- Hollow link between a robot's elbow housing and its wrist. Three drive shafts turn inside it, the outer one 51 mm across.
- Datum: the elbow axis, y = 0, going forward.
- Elbow housing: face at 316 mm, a 170 mm bore 30 mm deep behind it, twelve M10 threads on a 210 mm circle, and a 10 mm dowel on the same circle. Grease behind the joint must stay in.
- Ball bearing 60 × 95 × 18 mm from 310 to 328 mm, put in from the elbow's side and trapped both ways.
- Lip seal 50 × 100 × 10 mm from 943 to 953 mm.
- Wrist reducer: face at 965 mm, hub 160 mm across, nine M10 bolts in three groups on a 136 mm circle, a slot for a 6 mm dowel 66 mm from the axis. It gets its grease through this link.
- Peak bending: 9,000 N m at the elbow's face, falling to 6,000 at 780 mm.
- Every kilogram loads the joints behind. The shop has no heat treatment for castings.
- 2,500 a year; washed-down welding cell.

This link hangs far out, so weight comes first. In iron the same shape would weigh about 2.6 times as much. I use A356, sand-cast hollow and brought to T6 by the foundry.

The tube tapers with the moment. At 780 mm it is 150 mm outside with an 11 mm wall: 6,000,000 × 75 / 11,670,000 = 39 MPa. Near the elbow it is 170 mm with about 12 mm, and the stress is much the same.

Both ends are turned. The elbow end has a 20 mm flange and a spigot 24 mm long with an O-ring groove near the flange, so the spigot is guided before the ring enters. The bearing seat begins inside it and ends at a shoulder, with six M5 threads for a retainer. The wrist end swells to 196 mm, to hold M10 threads 28 mm deep round the seal's bore. A 4 mm recess centres the reducer.

The model, in FreeCAD:

```python
"""Forearm. y counts from the elbow axis; x = z = 0 is the link's own axis, which runs 225 mm above the elbow axis."""

import math
import FreeCAD as App
import Part
from FreeCAD import Vector

X, Y = Vector(1, 0, 0), Vector(0, 1, 0)
FOREARM_LENGTH = 1280
SNUG = 0.005
PLAY = 0.1  # of a milled pilot round a bought unit's spigot, on the diameter
CLOSE = 0.02  # the same for an H7 pilot that centres gears
PITCH = {5: 0.8, 10: 1.5}
CLEAR = {10: 11}
MAIN_DOWEL, WRIST_DOWEL = (10, 24), (6, 16)
ROLL_RV_OUT, ROLL_RV_HUB_R = 75, 80
ROLL_RV_CLUSTER = (-17, 0, 17)
ROLL_RV_CLUSTER_R = 68
ROLL_RV_DOWEL_AT = (66, 31)
RV_PILOT = 4
POSTS, CRANKS = (0, 120, 240), (60, 180, 300)
FOREARM_Y = 316
FOREARM_FLANGE_R, FOREARM_FLANGE, FOREARM_BOLT_R, FOREARM_PILOT_R = 118, 20, 105, 85
ROLL_Y = -240  # from the wrist centre
FOREARM_END = FOREARM_LENGTH + ROLL_Y - ROLL_RV_OUT


def spaced(count, first=0):
    return [first + 360 * k / count for k in range(count)]


def ring(y, r, angles):
    """Points round the link's axis, from +x toward +z."""
    return [Vector(r * math.cos(math.radians(a)), y, r * math.sin(math.radians(a))) for a in angles]


ROLL_INLET = ring(FOREARM_END - 8, 98, CRANKS[:1])  # between the tube's seal and the reducer; the outlet is behind the reducer, in the wrist
INLET_WAY = ring(0, 1, CRANKS[:1])[0]
# spots, way out of the hole, diameter, depth (negative: through), kind: drill, ream, tap, or spot for a flat floor
FOREARM_CUTS = {
    "flange bolts": (ring(FOREARM_Y + FOREARM_FLANGE, FOREARM_BOLT_R, spaced(12, 15)), Y, CLEAR[10], -FOREARM_FLANGE, "drill"),
    "flange dowel": ([Vector(FOREARM_BOLT_R, FOREARM_Y, 0)], -Y, MAIN_DOWEL[0] + PLAY, MAIN_DOWEL[1] / 2 + 1, "ream"),  # wider than the spigot's fit, so that the two never bind
    "carrier bolts": (ring(FOREARM_END, ROLL_RV_CLUSTER_R, [post + a for a in ROLL_RV_CLUSTER for post in POSTS]), Y, 10, 28, "tap"),
    "grease way": (ROLL_INLET, INLET_WAY, 5, -49, "drill"),
    "grease": (ROLL_INLET, INLET_WAY, 6, 10, "spot"),  # an M6 thread, with the grease way as its core
    "retainer screws": (ring(FOREARM_Y - 6, 56, spaced(6)), -Y, 5, 14, "tap"),
    "carrier dowel": (ring(FOREARM_END, ROLL_RV_DOWEL_AT[0], [ROLL_RV_DOWEL_AT[1]]), Y, WRIST_DOWEL[0], WRIST_DOWEL[1] / 2, "ream"),
    # with the axis at zero it stands against its fellow, or the line on the reducer: that finds the motor's turn, and the encoder the rest
    "roll mark": ([Vector(98, FOREARM_END, 0)], X, 3, 1.5, "drill"),
}


def rounded(corners):
    """A face through corners (u, v) or (u, v, radius)."""
    spots, arcs = [Vector(c[0], c[1], 0) for c in corners], []
    for k, (corner, spot) in enumerate(zip(corners, spots)):
        r = corner[2] if len(corner) > 2 else 0
        if r:
            a = (spots[k - 1] - spot).normalize()
            b = (spots[(k + 1) % len(spots)] - spot).normalize()
            half = a.getAngle(b) / 2
            middle = (a + b).normalize()
            arcs.append((spot + a * (r / math.tan(half)), spot + middle * (r / math.sin(half) - r), spot + b * (r / math.tan(half))))
        else:
            arcs.append((spot,))
    return joined(arcs)


def joined(arcs):
    """A face of three-point arcs and single points, with straight lines between them."""
    edges = []
    for arc, after in zip(arcs, arcs[1:] + arcs[:1]):
        if len(arc) == 3:
            edges.append(Part.Arc(*arc).toShape())
        if (after[0] - arc[-1]).Length > 1e-6:
            edges.append(Part.LineSegment(arc[-1], after[0]).toShape())
    return Part.Face(Part.Wire(edges))


def spun(profile, origin=Vector(0, 0, 0), way=Y):
    """A body of revolution from corners (radius, height) or (radius, height, fillet)."""
    solid = rounded(profile).revolve(Vector(0, 0, 0), Y, 360)
    solid.Placement = App.Placement(origin, App.Rotation(Y, way))
    return solid


def hole_tools(spots, way, d, depth, kind):
    r, deep = d / 2, abs(depth) + 0.5 * (depth < 0)
    profile = [(0, 0.5), (r, 0.5), (r, -deep), (0, -deep)]
    if depth > 0 and kind in ("tap", "ream"):
        core, past = ((d - PITCH[d]) / 2, 3 * PITCH[d]) if kind == "tap" else (r - 0.04, 1)
        profile[3:] = [(core, -deep), (core, -deep - past), (0, -deep - past - core * math.tan(math.radians(31)))]
    elif depth > 0 and kind == "drill":
        profile[3] = (0, -deep - r * math.tan(math.radians(31)))
    return [spun(profile, spot, way) for spot in spots]


FOREARM_SKIN = [(94, FOREARM_Y + FOREARM_FLANGE + 4), (85, 375, 120), (75, 780, 500), (75, 880, 70), (94, 926, 18), (94, 942), (98, 944), (98, FOREARM_END + RV_PILOT)]
FOREARM_HOLLOW = [(47, 930), (64, 880, 40), (64, 780), (73, 380, 30), (42, 345)]
FOREARM_BEARING = (95 - 8 * SNUG, FOREARM_Y - 6, FOREARM_Y + 12)  # it is tight to 60 C, and its ring is trapped on both faces
FOREARM_SPIGOT, FOREARM_SEAL_Y = (68, FOREARM_Y - 24), FOREARM_Y - 5  # inside radius, y of its end: it has entered before the drive shafts' gears mesh in the housing, and bears on 15 mm ahead of its O-ring
TUBE_SEAL_Y = FOREARM_END - 22


def forearm_ends():
    """The turned faces at the elbow's end and at the wrist's."""
    seat, start, shoulder = FOREARM_BEARING
    back, pilot, hub = FOREARM_Y + FOREARM_FLANGE, FOREARM_PILOT_R - CLOSE / 2, ROLL_RV_HUB_R + PLAY / 2
    inside, tip = FOREARM_SPIGOT
    rear = [(42, shoulder), (seat / 2, shoulder), (seat / 2, start + 0.5), (seat / 2 + 0.5, start), (inside, start), (inside, tip), (pilot - 1, tip), (pilot, tip + 2), (pilot, FOREARM_Y), (FOREARM_FLANGE_R, FOREARM_Y), (FOREARM_FLANGE_R, back), (94, back)]
    front = [(ROLL_RV_HUB_R + 0.5, FOREARM_END + RV_PILOT), (hub, FOREARM_END + RV_PILOT - 0.5), (hub, FOREARM_END), (50.5, FOREARM_END), (50, FOREARM_END - 1), (50, TUBE_SEAL_Y), (47, TUBE_SEAL_Y)]
    return rear, front


def seal_groove(r, z, cord):
    return [(r, z - 0.65 * cord), (r - 0.8 * cord, z - 0.65 * cord), (r - 0.8 * cord, z + 0.65 * cord), (r, z + 0.65 * cord)]


rear, front = forearm_ends()
forearm = spun(rear + FOREARM_SKIN + front + FOREARM_HOLLOW)
forearm = forearm.cut(spun(seal_groove(FOREARM_PILOT_R, FOREARM_SEAL_Y, 2)))
forearm = forearm.cut([tool for hole in FOREARM_CUTS.values() for tool in hole_tools(*hole)])

result = forearm
Part.show(result)
```
